- One under each motor of a small quadcopter, to stand on and to soften landings; 4,000 a year.
- Datum: the motor's axis at the deck's underside.
- The deck is 3 mm thick there, with two 2.6 mm holes, 5.7 mm either side of the axis, across the arm.
- Above them the motor's base leaves round recesses free, 5 mm across, centred 6.5 mm from the axis and 2.4 mm deep.
- Four motor screw heads, 3.5 mm across and 1.3 mm high, sit against the deck's underside on a 9 mm circle, at 45° to the arm. They must stay tight, and a key must reach them.
- Elsewhere, screw heads hang 2 mm below the deck and mustn't touch the ground.
- Worst landing: 14 N on one foot.
- Rough ground outdoors.

Height comes first: heads 2 mm deep must stay off the ground, so the moulded foot is 3 mm high. It has a 1.2 mm flange under the deck and a round sole, 15 mm across at its underside. Moulded in TPU, it spares the deck scrapes and sharp knocks, but alone it would scarcely soften a landing: 14 N on about 130 mm² of sole is only 0.1 MPa, which presses 3 mm of TPU, with a modulus of some 25 MPa, in by 0.01 mm. So a 3 mm disc of closed-cell neoprene sponge, 15 mm across, is glued under the sole with polyurethane contact adhesive. Its grade is one that 0.08 MPa presses in by a quarter, so the landing's 0.1 MPa presses it in by about 0.9 mm. The disc lifts the heads from 1 to 4 mm off flat ground, and leaves them 3 mm in the worst landing. The model joins foot and disc in one solid, but they are made apart: the foot is moulded down to the sole's underside, and the disc is cut from sheet.

The disc has four 2.5 mm bores for the key. Bores of 3.8 mm, like the foot's, would leave only 0.7 mm of sponge at the rim, which rough ground would soon tear; these leave 1.3 mm.

Soft plastic under a screw head creeps and the screw works loose. So four 3.8 mm bores let the heads pass through and bear on metal, and the key reaches them with the foot in place.

The foot holds itself by two pegs of 2.6 mm that fill the deck's holes. Each ends in a barb 0.3 mm proud, which snaps out above the deck and stands 1.2 mm high in the motor's recess. A 1.3 mm bore through each peg lets it squeeze together on the way in.

The model, in build123d:

```python
"""Foot, with the sponge disc under its sole. The origin is on the sole's underside below the motor's axis, with z up and x pointing out along the arm.

The deck, also called the chassis here, lies from z = 3 (its underside, the brief's datum) to z = 6 (DECK, its top).
The ground is at z = -3, under the disc.
"""

from build123d import *

FOOT_T = 3
CHASSIS_T = 3
DECK = FOOT_T + CHASSIS_T
MOTOR_PATTERNS = (9, 12)  # M2 motor mounts, circles of 9 and 12
FOOT_PLAN = [(-11.5, 4, 6), (-3.5, 8.6, 6.5), (2.6, 7.4, 5), (5.8, 8.8, 1), (9.2, 4.7, 1), (6.6, 0, 4.5)]  # along and across the arm
FOOT_SOLE_H, FOOT_SOLE_D, FOOT_SOLE_SHIFT = 1.8, (15, 15.6), 0.6
FOOT_BORE = 3.8  # the motor screws' heads pass through the foot and bear on the chassis
PEG_R, PEG_D, PEG_BORE, PEG_BARB, PEG_TIP = 5.7, 2.6, 1.3, 0.3, 1.2  # two hollow pegs snap through the chassis
DISC_T, DISC_BORE = 3, 2.5  # neoprene sponge, glued under the sole; the key passes through its bores
UP = (Align.CENTER, Align.CENTER, Align.MIN)
DOWN = (Align.CENTER, Align.CENTER, Align.MAX)


def outline(corners):
    """A face through corners (x, y, radius)."""
    with BuildSketch() as sketch:
        Polygon(*[corner[:2] for corner in corners], align=None)
        for x, y, radius in corners:
            if radius:
                fillet(sketch.vertices().sort_by_distance((x, y, 0))[0], radius)
    face = sketch.face()
    return face if face.normal_at().Z > 0 else -face


def across_arm(half):
    """A face from its half, which ends on the arm's centre line."""
    return outline(half + [(x, -y, radius) for x, y, radius in reversed(half[:-1])])


def turned(*points):
    """A half section through (radius, z), to revolve about z."""
    return Plane.XZ * outline([(r, z, 0) for r, z in points])


plan, peg, bore = across_arm(FOOT_PLAN), PEG_D / 2, PEG_BORE / 2
section = turned((bore, FOOT_T), (peg, FOOT_T), (peg, DECK), (peg + PEG_BARB, DECK), (peg + PEG_BARB, DECK + PEG_BARB),
                 (peg - 0.1, DECK + PEG_TIP), (bore, DECK + PEG_TIP))
barbed = revolve(section, Axis.Z)
with BuildPart() as foot:
    extrude(Pos(0, 0, FOOT_SOLE_H) * plan, FOOT_T - FOOT_SOLE_H)
    with Locations((-FOOT_SOLE_SHIFT, 0)):
        Cone(FOOT_SOLE_D[0] / 2, FOOT_SOLE_D[1] / 2, FOOT_SOLE_H, align=UP)
    with PolarLocations(MOTOR_PATTERNS[0] / 2, 4, 45):
        Hole(FOOT_BORE / 2)
    with GridLocations(0, 2 * PEG_R, 1, 2):
        Hole(bore)
        add(barbed)

with BuildPart() as disc:
    with Locations((-FOOT_SOLE_SHIFT, 0)):
        Cylinder(FOOT_SOLE_D[0] / 2, DISC_T, align=DOWN)
    with PolarLocations(MOTOR_PATTERNS[0] / 2, 4, 45):
        Hole(DISC_BORE / 2)

result = foot.part + disc.part  # joined at z = 0, where the glue is: TPU above, sponge below
```
